Please design the nut for a hand-turned Tr10x2 right-hand screw of stainless steel. It drives a small carriage above open food cups, so it runs without grease.

Datum: the screw's axis, at the nut's middle. A metal yoke, 9.95 thick along the axis, holds the nut. Its opening is 14.4 wide and ends 7.2 above the axis, and its legs reach 5.5 below. Under the opening a recess 14.6 wide has its floor 7.2 below the axis. Beyond the yoke at both ends there is room of 9.5 up, 9.5 down and 10.5 to each side, out to 10.7 from the middle.

The yoke must take thrust both ways, up to 1.5 kN when the carriage is wound against a stop, and keep the nut from turning. The nut may float across the screw. Play along the thread: about 0.1. We build 50 a year.

Dry running on stainless steel points to acetal. Fifty a year points to turning and threading it from rod and milling the flats afterwards.

The yoke's opening suggests the shape: a waist, 14 square and 10 long, between two flanges. The square stops rotation and leaves 0.4 of float, so the nut follows the screw. The flanges take the thrust both ways.

They are 20 across, the most that fits sideways with some air, with flats of 17 to clear the parts above and below by 1 mm. About 67 mm² of flange bears on the yoke: 1,500 / 67 = 22 MPa, a load that acetal carries for the moment of a hard stop.

A length of 20 gives about 8.6 full turns after the end chamfers. Each has 27 mm² of flank, so the thread sees 6.5 MPa. Its groove is cut for 0.1 of backlash.

CAD program (build123d, mm):

```python
"""Lead nut. z is the screw's axis; the flanges' flats look along x."""

import math
from build123d import *

LEAD_IN = 0.3  # chamfer round the rim of both end faces
SCREW_D = 10
LEAD = 2
FLANK_ANGLE = 30
NUT_BORE, NUT_ROOT, BACKLASH = 8.1, 10.5, 0.1
THREAD_CHAMFER = 1.4
NUT_D, NUT_L, NUT_AF = 20, 20, 17
WAIST_D, WAIST_AF, WAIST_L = 18, 14, 10


def half_section(points):
    """A sketch of (radius, z) points, to be revolved about z."""
    with BuildSketch(Plane.XZ) as sketch:
        with BuildLine():
            Polyline(*points, close=True)
        make_face()
    return sketch.sketch


def groove_width(d, inside=False):
    """Width of the trapezoidal groove at a diameter, in the screw or in the nut."""
    flare = (d - (SCREW_D - LEAD / 2)) * math.tan(math.radians(FLANK_ANGLE / 2))
    return LEAD / 2 + BACKLASH - flare if inside else LEAD / 2 + flare


def groove_turn(root, mouth, inside=False):
    """One turn of the trapezoidal groove, starting on +x at z = 0."""
    a, b = groove_width(root, inside) / 2, groove_width(mouth, inside) / 2
    section = half_section([(root / 2, -a), (mouth / 2, -b), (mouth / 2, b), (root / 2, a)])
    with BuildPart() as turn:
        with BuildLine() as path:
            Helix(LEAD, LEAD, root / 2)
        sweep(section, path.line, is_frenet=True)
    return turn.part


r, b, h, w, c = NUT_D / 2, NUT_BORE / 2, NUT_L / 2, WAIST_L / 2, THREAD_CHAMFER
half = [(b, h - c), (b + c, h), (r - LEAD_IN, h), (r, h - LEAD_IN), (r, w), (WAIST_D / 2, w)]
turns = math.ceil(h / LEAD)
with BuildPart() as nut:
    revolve(half_section(half + [(x, -z) for x, z in reversed(half)]), Axis.Z)
    Box(NUT_AF, 2 * NUT_D, NUT_L, mode=Mode.INTERSECT)
    with BuildSketch():
        Circle(NUT_D)
        Rectangle(WAIST_AF, WAIST_AF, mode=Mode.SUBTRACT)
    extrude(amount=w, both=True, mode=Mode.SUBTRACT)
    with Locations(*[(0, 0, (k + 0.5) * LEAD) for k in range(-turns - 1, turns)]):
        add(groove_turn(NUT_ROOT, NUT_BORE - 0.2, inside=True), mode=Mode.SUBTRACT)

result = nut.part
```
